This is the washable wiping surface of a robot that damp-mops as it drives forward, pulled by owners from the tank's underside and put back many times. Measured aft from the robot's middle, the tank's flat sole begins at 61 mm, is bounded behind by a circle of 159.5 mm radius, and lies 2.4 mm above the floor. Four wicks at 82 mm, 30 and 90 mm to either side, bring the water; sunk hook tapes, each 12 × 135 mm, form a row centred at 68 mm, with a third at 136 mm. Three loop tapes of the same size, sewn to the cloth's top, meet them. It must press lightly on hard floors without lifting at its front edge. Each of 60,000 robots a year gets one.

The cloth has to spread water from four points, hold dirt and survive washing, so I choose microfibre. It is flat, and a steel-rule die cuts it in one stroke. That leaves a raw edge, which would fray in the wash, so the cloth must then be overlocked all round with a stitch about 4 mm wide; the program doesn't draw it. The loop tapes are sewn on only after that, over the stitch, which would otherwise cover a third of the front tapes' loops.

Thickness sets the pressure on the floor. Under a sole at 2.4 mm, a 3 mm pile is squeezed by 0.6 mm, a fifth, which keeps it touching without lifting the robot much.

The front edge meets the dirt and would peel first. I start the cloth at 62 mm, exactly at the front edge of the tapes, so no loose flap hangs ahead of them. That edge is about 298 mm wide before its corners, which are rounded to 10 mm.

Behind, the outline follows a circle of 161.5 mm radius. It covers all four wicks and runs 2 mm past the flat sole.

CAD program (CadQuery, mm):

```python
"""Mop cloth."""

import math

import cadquery as cq

TANK_R = 168.5
TANK_BEVEL = (9, 4)
TAPE, TAPES = (12, 135, 0.4), [(68, -68), (68, 68), (136, 0)]  # two strips hold the cloth's whole leading edge, one its tail
MOP_T = 3  # the tank's sole squeezes the pile by a fifth

cloth_r = TANK_R - TANK_BEVEL[0] + 2
front_x = TAPES[0][0] - TAPE[0] / 2
corner_y = math.sqrt(cloth_r**2 - front_x**2)

cloth = (
    cq.Workplane("XY")
    .moveTo(front_x, -corner_y)
    .threePointArc((cloth_r, 0), (front_x, corner_y))
    .close()
    .extrude(MOP_T)
    .edges("|Z")
    .fillet(10)
)

result = cloth
```
